The tilt axis of a rotary table is driven by a belt, a worm and a 63-tooth bronze wheel. Design the worm shaft.

Positions run along the shaft from its point nearest the wheel's axis, positive toward the thrust end.
- Wheel: module 2, 20°, right hand, ratio 63:1, centres 81 mm.
- Thrust bearings: two 20 × 47 × 14, from 41 to 69 mm, then an M20 × 1 lock nut 16 mm long.
- Needle bearing without inner ring, for a 20 mm shaft, from −65 to −81 mm; a 20 mm lip seal to −91.5 mm.
- Pulley: 16 mm bore, 26 mm long, from −114 mm, with a 5 × 5 × 20 key.
- The shaft goes in from the thrust end through a 43 mm bore.
- Load: 203 N m at the wheel; up to 840 rpm, both ways, in oil.
- Axis backlash: at most 45 arc-seconds, set by turning the eccentric sleeves that hold the bearings at both ends.
- The works has no thread grinder.
- Make 200 a year.

The wheel's pitch diameter is 126 mm, which leaves the worm 2 × 81 − 126 = 36 mm. One start gives 63:1, with a lead of 2π = 6.28 mm. Peak torque puts 203 / 0.063 = 3.2 kN of thrust on the thread.

Without a thread grinder, accuracy has to come from the order of work. The shaft is turned, stress relieved and ground between centres, and the thread is finish-cut on that ground journal and centre. Nitriding 31CrMoV9 then hardens the flanks and the needles' track with little distortion. Last, the journals are ground to size and the flanks polished.

- The 27 mm necks lie 2 mm below the 31 mm thread root, so the cutter runs out freely. One also forms the thrust bearings' shoulder.
- The 39.8 mm thread passes the 43 mm bore.
- The shaft steps from 20 to 16 mm at the pulley, which gives it a shoulder.
- Reliefs 0.3 mm deep beside the shoulders let the grinding wheel run out.

CAD program (build123d, mm):

```python
"""Tilt worm."""

import math
from build123d import *

GASKET = 1
EDGE = 0.5  # broken edges
LEAD_IN, THREAD_CHAMFER = 1, 0.7
RELIEF_W = 2
RELIEF_DEEP = 0.3
CENTRE_HOLE = 5
HOUSING_W = 184
HOUSING_SIDE = HOUSING_W / 2
MODULE = 2
WHEEL_TEETH = 63
PRESSURE_ANGLE = 20
CENTRES = 81
WHEEL_PD, WORM_LEAD = MODULE * WHEEL_TEETH, math.pi * MODULE
WORM_PD = 2 * CENTRES - WHEEL_PD
THROAT_R = WORM_PD / 2 - MODULE
ROOT_PLAY = 0.5
WORM_OD, WORM_L, WORM_NECK, JOURNAL, PULLEY_SEAT = 39.8, 40, 27, 20, 16
THRUST_BEARING = (20, 47, 14)  # 7204
THRUST_AT = 41
THRUST_NUT_AT = THRUST_AT + 2 * THRUST_BEARING[2]
LOCK_NUT_H = 16
WORM_END = THRUST_NUT_AT + LOCK_NUT_H + EDGE
KEY_W, KEY_L, KEY_DEEP = 5, 20, 3  # DIN 6885
PULLEY_HUB, PULLEY_FLANGE, PULLEY_FACE = 7, 1, 17
PULLEY_L = PULLEY_HUB + 2 * PULLEY_FLANGE + PULLEY_FACE
MOTOR_PLATE_T = 8
RECESS_Y = 60
CASE_FLOOR = 12


def facing(at, normal, x_dir=None):
    """A place whose z points along normal."""
    return Plane(origin=at, z_dir=normal, x_dir=x_dir).location


def outline(points, plane=Plane.XY, radius=0):
    """A polygon; a third number rounds that corner, and radius all of them."""
    spots = [tuple(p)[:2] for p in points]
    with BuildSketch(plane, mode=Mode.PRIVATE) as sketch:
        turning = sum(a[0] * b[1] - a[1] * b[0] for a, b in zip(spots, [*spots[1:], spots[0]]))
        Polygon(*(spots if turning > 0 else spots[::-1]), align=None)
        if radius:
            fillet(sketch.vertices(), radius)
        for u, v, corner in (p for p in points if len(p) > 2):
            fillet(sketch.vertices().sort_by_distance((u, v))[0], corner)
    return sketch.sketch


def corners(u0, u1, v0, v1):
    return [(u0, v0), (u1, v0), (u1, v1), (u0, v1)]


def turned(points, mode=Mode.ADD, at=Location()):
    """Revolves a section of (diameter, z) about z; a third number chamfers that corner."""
    spots, section = [Vector(p[0] / 2, p[1]) for p in points], []
    for k, p in enumerate(points):
        neighbours = (spots[k - 1], spots[(k + 1) % len(spots)])
        section += [spots[k] + (n - spots[k]).normalized() * p[2] for n in neighbours] if len(p) > 2 else [spots[k]]
    revolve(at * outline([(p.X, p.Y) for p in section], Plane.XZ), Axis.Z.located(at), mode=mode)


def ring_groove(d0, d1, z0, z1):
    turned(corners(d0, d1, z0, z1), Mode.SUBTRACT)


def relief(d, z, way):
    """Lets the grinding wheel run out on diameter d, beside the shoulder at z."""
    ring_groove(d - 2 * RELIEF_DEEP, d, z, z + way * RELIEF_W)


WORM_ROOT, FLANK = 2 * (THROAT_R - ROOT_PLAY), math.tan(math.radians(PRESSURE_ANGLE))


def worm_gap(d):
    """Width of the worm's groove at diameter d."""
    return WORM_LEAD / 2 + (d - WORM_PD) * FLANK


MOTOR_FACES = [HOUSING_SIDE + GASKET + CASE_FLOOR, RECESS_Y]
PULLEY_STARTS = [y + MOTOR_PLATE_T + 1 for y in MOTOR_FACES]


def key_seat(reach):
    return facing((PULLEY_SEAT / 2 - KEY_DEEP, 0, -reach - PULLEY_L / 2 + 2), (1, 0, 0), (0, 0, 1))


WORM_SHOULDER, WORM_SEAT, THREAD_RELIEF = -WORM_L / 2 - 16, PULLEY_SEAT - 0.02, JOURNAL - 1.6


def worm_reliefs(reach):
    return [(JOURNAL, THRUST_AT, 1), (JOURNAL, WORM_SHOULDER, -1), (WORM_SEAT, -reach, -1)]


def worm_blank(reach):
    """reach: from the wheel's middle to the pulley's shoulder."""
    end, centre = -reach - PULLEY_L, CENTRE_HOLE * math.cos(math.radians(30))
    with BuildPart(mode=Mode.PRIVATE) as blank:
        turned([(0, WORM_END - centre), (CENTRE_HOLE, WORM_END), (JOURNAL, WORM_END, THREAD_CHAMFER), (JOURNAL, THRUST_AT), (WORM_NECK, THRUST_AT), (WORM_NECK, WORM_L / 2),
                (WORM_OD, WORM_L / 2), (WORM_OD, -WORM_L / 2), (WORM_NECK, -WORM_L / 2), (WORM_NECK, WORM_SHOULDER, LEAD_IN), (JOURNAL, WORM_SHOULDER),
                (JOURNAL, -reach, LEAD_IN), (WORM_SEAT, -reach), (WORM_SEAT, end, EDGE), (CENTRE_HOLE, end), (0, end + centre)])
        ring_groove(THREAD_RELIEF, JOURNAL, THRUST_NUT_AT - RELIEF_W / 2, THRUST_NUT_AT + RELIEF_W / 2)
        for groove in worm_reliefs(reach):
            relief(*groove)
    return blank.part


reach = PULLEY_STARTS[0]

groove = [(d / 2, s * worm_gap(d) / 2) for d, s in ((WORM_ROOT, -1), (WORM_OD + 0.6, -1), (WORM_OD + 0.6, 1), (WORM_ROOT, 1))]
one_turn = Solid.sweep(outline(groove, Plane.XZ).face(), Wire([Edge.make_helix(WORM_LEAD, WORM_LEAD, WORM_PD / 2)]), is_frenet=True)
blank = worm_blank(reach)
with BuildPart() as worm:  # flanks finish-cut on the ground journals, nitrided and polished in place of thread grinding
    add(blank)
    for k in range(-4, 4):  # single start
        add(Pos(0, 0, (k + 0.25) * WORM_LEAD) * one_turn, mode=Mode.SUBTRACT)
    with BuildSketch(Plane(key_seat(reach))):
        SlotOverall(KEY_L, KEY_W)
    extrude(amount=KEY_W, mode=Mode.SUBTRACT)

result = worm.part
```
